A 100 mm pressure gauge sits in the front of a press's head, put in from outside. Its 122 mm front ring rests on the panel. Something behind must hold it there, and must go on from inside the head once the gauge is in. 600 a year.

From the gauge's axis and the panel's front face:

- Panel and plates are 21 mm thick together, with a hole of 102 mm through the plates.
- The case's flat back is 38 mm behind the panel's face. It has two M5 threads, 8 mm deep, 30 mm above and below the axis.
- An 18 mm stem stands out of the middle of the back. A pipe tee starts 14.5 mm behind the back.
- A stiffening bar inside the head begins 63 mm above the axis.

The gauge weighs about half a kilogram and has a hose on it. The head's inside may be oily.

The gauge can be held by pulling it back against its own front ring. A U-shaped strap does that: its web lies on the case's back, its two legs stand on the plate round the hole, and two M5 screws draw the case to it.

The legs are 19 mm long: the 38 mm to the case's back less 21 mm of panel and plates, and 2 mm for the screws to draw up. They stand 56 mm from the axis, 5 mm outside the hole's edge, and end at 58, clear of the stiffening bar. Their feet spread by about 1.5 mm as the web bends, which leaves 3.5 mm to the bar. A 22 mm hole lets the stem through with 2 mm all round; the screws have 5.5 mm holes.

Legs of only 17 mm leave the screws nothing to draw. If the two plates are each rolled 0.5 mm thin, such legs end 1 mm short of them and the gauge sits loose. With 19 mm the web starts 2 mm off the case, and still 1 mm off with those thin plates. M5 x 8 screws catch by 4 mm, and the web bends as they pull the ring tight.

The strap is 32 mm wide and cut from 2 mm DC01, which folds well and is ample for a light gauge. With the screw heads it takes 9 mm behind the case before they are tightened and 7 mm after, so the tee has room. It is laser-cut, bent twice, tumbled and zinc plated.

The model, in build123d:

```python
"""Gauge clamp. From the gauge's axis and the case's back: x is upright, and z points away from the gauge."""

from build123d import *

HEAD_T = 12
SKIN_T = 1
GAUGE_D = 100
GAUGE_DEPTH = 38
GAUGE_SCREW = 30
GAUGE_CLAMP_T = 2
GAUGE_CLAMP_DRAW = 2  # the web starts this far off the case, for the screws to draw up
DOUBLER_T = 8
UP = (0, 0, 1)


def outline(corners, plane=Plane.XY):
    """A closed outline through corners (x, y) or (x, y, radius)."""
    if sum(a[0] * b[1] - b[0] * a[1] for a, b in zip(corners, corners[1:] + corners[:1])) < 0:
        corners = corners[::-1]
    with BuildSketch(plane) as sketch:
        Polygon(*[c[:2] for c in corners], align=None)
        for x, y, radius in [c for c in corners if len(c) == 3]:
            fillet(sketch.vertices().sort_by_distance((x, y, 0))[0], radius)
    return sketch.sketch


def symmetric(half):
    """The corners of an outline from those of its right half."""
    return half + [(-c[0], *c[1:]) for c in reversed(half) if c[0]]


def folded(line, thickness, radius, plane):
    """The section of a sheet along its middle line, with that inside radius at each bend."""
    points = [Vector(*p) for p in line]
    ways = [(b - a).normalized() for a, b in zip(points, points[1:])]
    faces = {-1: [], 1: []}
    for point, before, after in zip(points, ways[:1] + ways, ways + ways[-1:]):
        mitre = Vector(UP).cross(before + after) / (1 + before.dot(after))
        turn = before.cross(after).Z
        for side, face in faces.items():
            corner = point + mitre * side * thickness / 2
            bend = [radius if turn * side > 0 else radius + thickness] if abs(turn) > 1e-6 else []
            face.append((corner.X, corner.Y, *bend))
    return outline(faces[-1] + faces[1][::-1], plane)


def holes(d, places):
    """Through holes along z."""
    with Locations(*places):
        Hole(d / 2)


def both(x, y):
    return [(-x, y), (x, y)]


reach = GAUGE_DEPTH - SKIN_T - HEAD_T - DOUBLER_T
with BuildPart() as part:
    extrude(folded(symmetric([(GAUGE_D / 2 + 7, -reach), (GAUGE_D / 2 + 7, GAUGE_CLAMP_DRAW + GAUGE_CLAMP_T / 2)]), GAUGE_CLAMP_T, GAUGE_CLAMP_T, Plane.XZ), 16, both=True)
    holes(22, [(0, 0)])
    holes(5.5, both(GAUGE_SCREW, 0))

result = part.part
```
